Inside an aircraft's plastic fuselage, five cross frames stiffen the shell and carry the floors under sensor, tank and batteries. Measured from the centreline and the belly's outside, the shell's inside is 371 mm wide, starts 1.8 mm up, and has lower corners of about 78 mm radius; its sides are upright from 80 to at least 225 mm. The floors are up to 296 mm wide, with their undersides 30.1 mm up. Everything must enter through a top opening 336 mm wide. At 2 g one frame takes about 250 N from its floor. The frames may be made in parts, and 200 complete ones are needed a year.

A complete frame is 371 mm wide and the opening only 336, so I split it. Each half is 286 mm wide, goes in at the middle and is pushed out to its side. One shape serves both sides, turned round, which makes 400 identical pieces a year, laser-cut from 6 mm birch plywood and varnished.

The halves pass 100 mm beyond the centreline, so they overlap by 200 mm under the floor and are glued face to face. There the beam is 12 mm thick and 28 mm high. With 250 N in the middle of a 300 mm span, the moment is 19 N m and the stress 12 MPa.

At the sides a rim of about 15 mm runs up to 225 mm above the belly. It stiffens the shell and leaves the room above the floor free. The outer edge follows the shell with 0.1 mm for glue.

CAD program (CadQuery, mm):

```python
"""Frame. The right half of a frame, in (x, z), drawn on the XY plane; the halves lap under the floor, so that each passes the top opening.

x runs from the centreline, and z is the height, with the belly's outside at 300.
"""

import cadquery as cq

POD_WALL = 1.8
FRAME_PLY = 6
BOND = 0.1
POD_HALF, BELLY_Z = 187.5, 300
POD_LOW = 80
FLOOR_Z = 330
FLOOR_HALF = 148
FRAME_RIM, FRAME_LAP, FRAME_TOP = 15, 100, 525

wall = POD_WALL + BOND
side, low, radius = POD_HALF - wall, BELLY_Z + wall, POD_LOW - wall
half = round(side) - FRAME_RIM

result = (
    cq.Workplane("XY")
    .moveTo(-FRAME_LAP, low)
    .lineTo(side - radius, low)
    .tangentArcPoint((side, low + radius), relative=False)
    .lineTo(side, FRAME_TOP)
    .lineTo(half, FRAME_TOP)
    .lineTo(half, FLOOR_Z + 45)
    .lineTo(FLOOR_HALF + 4, FLOOR_Z)
    .lineTo(-FRAME_LAP, FLOOR_Z)
    .close()
    .extrude(FRAME_PLY / 2, both=True)
    .edges("|Z")
    .edges(cq.selectors.BoxSelector((FLOOR_HALF, FLOOR_Z - 1, -FRAME_PLY), (half + 1, FLOOR_Z + 46, FRAME_PLY)))
    .fillet(4)
)
```
